The upper nose cover keeps rain and spray off a drone's electronics. Coordinates in mm: x to the tail, y sideways, z up from the ground. It stands on a tray whose rim lies at z = 470, with its front at x = -402 and its sides at y = ±160. Screws come up through the tray at (-384, ±68) and (-356, ±123). Electronics and cables need room to x = -335, y = ±130, z = 540. Nearer the middle they need more: cables reach x = -347 at the rim, the electronics' case z = 545 at x = -285, and a cable z = 558 at (-294, -79). The case and its plugs are sealed. Two satellite aerials, 25 mm wide and 42 mm tall, hang under the roof at (-226, ±125) with their tops at z = 589.5, and must see the sky. Behind, the tank's front face is at x = -204, and its front corners slant back from y = ±58 to x = -141 at y = ±149. At each side an arm hinge passes through, from x = -300 back, its top rising from z = 528 at x = -280 to 538 at x = -200. It sits in sun and wind and comes off for service; 3,000 a year.

The aerials rule out metal and carbon, and the sun rules out many plastics. ASA lets radio through and weathers well, so the cover is a 2.5 mm ASA shell.

Its walls lean inward by 3 degrees at the sides and 10 degrees at the front, so it draws straight up out of the mould, and its main outer edges are rounded to 7 mm or more. The roof is stepped, with a raised crown in the middle. Over each aerial a round dome rises to z = 592, so the rest of the roof beside it can stay lower.

The back is cut away about 4 mm ahead of the tank, and 5 to 7 mm clear of its slanted corners. Side windows follow the slope of the hinges and clear their tops by about 4 mm. These gaps stay open, and the one at the tank faces the sky, so the cover sheds most of the rain, but some falls in there and wind can drive spray in; the seals of the case and its plugs must keep both out.

Four bosses inside the rim, 5.8 mm wide at their lower ends and widening upward, take self-tapping screws from below, which leaves no screw hole on top for water to enter.

The part in CadQuery (millimetres):

```python
"""Nose cover."""

import math
import cadquery as cq

COVER_WALL = 2.5
COVER_R = 7
NOSE_RIM = 470
NOSE_PLAN = [(-402, 0, 180), (-402, 40, 160), (-380, 100, 146), (-300, 160, 90)]
NOSE_SHELF = [(-329, 155, 543, 128, 79)]
NOSE_STEP = [(-284, 100, 557, 170, 48), (-249, 120, 571, 110, 78), (-240, 138, 560, 92, 30)]
NOSE_SPINE, SPINE_R = [(-388, 0, 549, 180, 44), (-360, 0, 574, 180, 77), (-211, 58, 604, 104, 47)], 18
NOSE_CROWN, CROWN_Z, NOSE_LIP = (116, 92, 45, -272), (575, 612), [(-232, 0, 604, 180, 30), (-220, 0, 614, 180, 88), (-220, 50, 606, 94, 40)]
ANTENNA_AT, ANTENNA_TOP = (-226, 125), 592


def polar(r, degrees):
    return r * math.cos(math.radians(degrees)), r * math.sin(math.radians(degrees))


def aim(bearing, rise):
    return cq.Vector(*polar(polar(1, rise)[0], bearing), polar(1, rise)[1])


def faceted(facets, inset):
    """The convex body behind these facets and their mirror images, each set in by inset."""
    body = cq.Workplane("XY").box(1600, 1600, 1600).translate((0, 0, 300))
    for x, y, z, bearing, rise in facets:
        for side in (1, -1) if bearing % 180 else (1,):
            normal = aim(side * bearing, rise)
            plane = cq.Plane(origin=cq.Vector(x, side * y, z) - normal * inset, normal=normal)
            body = body.intersect(cq.Workplane(plane).rect(4000, 4000).extrude(-4000))
    return body


def softened(facets, r, wall=0):
    """That body with its edges rounded to r; with wall, the room inside it."""
    hollow = faceted(facets, r).solids().val().shell([], r - wall, kind="arc")
    skin = max(hollow.Shells(), key=lambda shell: shell.Area())
    return cq.Workplane(obj=cq.Solid.makeSolid(skin))


def walls(plan, z, rises):
    return [(x, y, z, bearing, rise) for (x, y, bearing), rise in zip(plan, rises)]


def rim_screws(plan):
    """Four places 7 mm inside the rim, one on each slanted facet."""
    spots = [cq.Vector(x, y, 0) + aim(bearing - 90, 0) * 32 - aim(bearing, 0) * 7 for x, y, bearing in plan[1:3]]
    return [(v.x, side * v.y) for v in spots for side in (-1, 1)]


def crown(wall):
    (length, width, r, x), inset = NOSE_CROWN, wall / polar(1, 30)[0]
    profile = cq.Sketch().rect(length - 2 * inset, width - 2 * inset).vertices().fillet(r - inset)
    return (
        cq.Workplane("XY", origin=(x, 0, CROWN_Z[0]))
        .placeSketch(profile)
        .extrude(CROWN_Z[1] - wall - CROWN_Z[0], taper=30)
        .faces(">Z")
        .edges()
        .fillet(COVER_R - wall)
    )


def antenna(side, wall):
    top = ANTENNA_TOP - wall
    return (
        cq.Workplane("XZ", origin=(ANTENNA_AT[0], side * ANTENNA_AT[1], 0))
        .polyline([(0, 520), (18 - wall, 520), (15 - wall, top), (0, top)])
        .close()
        .revolve(360, (0, 0, 0), (0, 1, 0))
        .faces(">Z")
        .edges()
        .fillet(4 - wall)
    )


def nose_body(wall=0):
    front, ends = walls(NOSE_PLAN, NOSE_RIM, (10, 10, 10, 3)), [(-110, 0, 0, 0, 0), (0, 0, 440, 0, -90)]
    return (
        softened(front + NOSE_SHELF + ends, COVER_R, wall)
        .union(softened(front[:3] + NOSE_SPINE + [(-120, 0, 0, 0, 0), (0, 0, 445, 0, -90), (0, 128, 0, 90, 0)], SPINE_R, wall))
        .union(softened(NOSE_STEP + [(-125, 0, 0, 0, 0), (0, 0, 530, 0, -90)], COVER_R, wall))
        .union(softened(NOSE_LIP + [(-130, 0, 0, 0, 0), (0, 0, 560, 0, -90)], COVER_R, wall))
        .union(crown(wall))
        .union(antenna(-1, wall))
        .union(antenna(1, wall))
    )


def cover_bosses(cover, spots, rim, clip, pilot):
    bosses = cq.Workplane("XY", origin=(0, 0, rim + 60)).pushPoints(spots).circle(7 / 2).extrude(-60, taper=0.55)
    pilots = cq.Workplane("XY", origin=(0, 0, rim)).pushPoints(spots).circle(2.5 / 2).extrude(pilot, taper=0.55)
    return cover.union(bosses.intersect(clip)).cut(pilots)


def nose_trims():
    """What the tank and the hinges take out of the nose cover."""
    tank = (
        cq.Workplane("XY", origin=(0, 0, 430))
        .polyline([(-208, -58), (-208, 58), (-151, 145), (-151, 170), (0, 170), (0, -170), (-151, -170), (-151, -145)])
        .close()
        .extrude(640 - 430)
    )
    window = (
        cq.Workplane("XZ", origin=(0, -140, 0))
        .polyline([(-312, 450), (-303, 529), (-140, 549), (-140, 450)])
        .close()
        .extrude(30)
        .edges(cq.selectors.NearestToPointSelector((-303, -155, 529)))
        .fillet(12)
    )
    return [tank, window, window.mirror("XZ")]


cover = nose_body().cut(nose_body(COVER_WALL))
cover = cover_bosses(cover, rim_screws(NOSE_PLAN), NOSE_RIM, nose_body(COVER_WALL / 2), 20)
cover = cover.cut(cq.Workplane("XY", origin=(0, 0, NOSE_RIM)).rect(1600, 1600).extrude(-100))
for trim in nose_trims():
    cover = cover.cut(trim)

result = cover
```
